Holds one end of a treadmill's rear roller shaft while the running belt is tensioned. Datum: the rear end of the frame rail, at its top face and mid-width.

- Rail: steel box, 50.8 mm wide and 88.9 mm high, with a 4 mm wall and an open end.
- Shaft end: 24.8 mm across, lying on the rail. Its axis starts 50 mm ahead of the datum and moves back by up to 17 mm.
- To fit the shaft, it is dropped on from above, 19 mm ahead of its starting place.
- An M10 bolt from the rear is threaded into the shaft, 12 mm inboard of mid-width. It pulls with up to 1.5 kN.
- The shaft mustn't climb off the rail.
- A plastic end cover is held by an M5 screw from the rear, 12 mm outboard and 23.6 mm below the datum.
- Both sides of the machine need one: 6,000 a year.

One bent plate does both jobs. Its upright leg closes the rail's end and takes the bolt's head; its lip reaches forward over the shaft. The lip lies 25.4 mm above the rail, which leaves the shaft 0.6 mm. It ends 52 mm ahead of the rail's end, just past the shaft's axis, so the shaft still drops in ahead of it and is then drawn under.

The bolt pulls 12.4 mm above the rail: 1.5 kN x 12.4 mm on a 50 x 4.76 mm section is 99 MPa, easy for S355.

The plate is laser cut, bent once with a 7 mm inner radius and welded to the rail. It is 50 mm wide and stops 1 mm short of the rail's underside, which leaves an edge for the weld. Both the 10.5 mm bolt holes and the M5 threads are made in pairs, 12 mm either side of the middle, so the same piece fits left and right. The bolt holes are drilled after bending: their edges lie only 0.75 mm from the start of the bend, and holes cut in the flat would be pulled out of round.

The part in OpenSCAD (millimetres):

```openscad
/*
Rear bracket, drawn upside down: z points down and x to the rear.

The origin lies 4.76 mm behind the datum and 30.16 mm above it; the foot is the lip over the shaft.
*/

$fn = 96;

SIDES = [1, -1];
BRACKET_T = 4.76;
BEND_R = 7; // inner radius of the bend
ROLL_Z = 220;
SHAFT_END_D = 24.8;
SHAFT_BOLT_Y = 353;
RAIL = [50.8, 88.9, 4, 8];
RAIL_Y = 365;
RAIL_TOP = ROLL_Z - SHAFT_END_D / 2;
BRACKET_H = SHAFT_END_D + 0.6;
CAP_WELL = [377, 184];

eps = 0.01;

function arc(c, r, from, to, n = $fn / 4) =
    [for (i = [0:n]) let (a = from + (to - from) * i / n) c + r * [cos(a), sin(a)]];

// Bent once: the foot lies on z = 0 toward -x, and the outer faces meet at the origin.
module angle_piece(t, width, foot, leg) {
    bend = BEND_R + t;
    rotate([90, 0, 0])
        linear_extrude(width, center = true)
            polygon(concat(
                [[-foot, 0]],
                arc([-bend, bend], bend, -90, 0),
                [[0, leg], [-t, leg]],
                arc([-bend, bend], BEND_R, 0, -90),
                [[-foot, t]]
            ));
}

// Hole through the leg
module leg_hole(d, y, z) {
    translate([eps, y, z])
        rotate([0, -90, 0])
            cylinder(d = d, h = BRACKET_T + 2 * eps);
}

BRACKET_DROP = BRACKET_H + BRACKET_T;
BRACKET_TOP = RAIL_TOP + BRACKET_DROP;

difference() {
    angle_piece(BRACKET_T, 50, 57, BRACKET_DROP + RAIL[1] - 1);
    for (s = SIDES) {
        leg_hole(10.5, s * (SHAFT_BOLT_Y - RAIL_Y), BRACKET_DROP - SHAFT_END_D / 2);
        leg_hole(5, s * (CAP_WELL[0] - RAIL_Y), BRACKET_TOP - CAP_WELL[1]);
    }
}
```
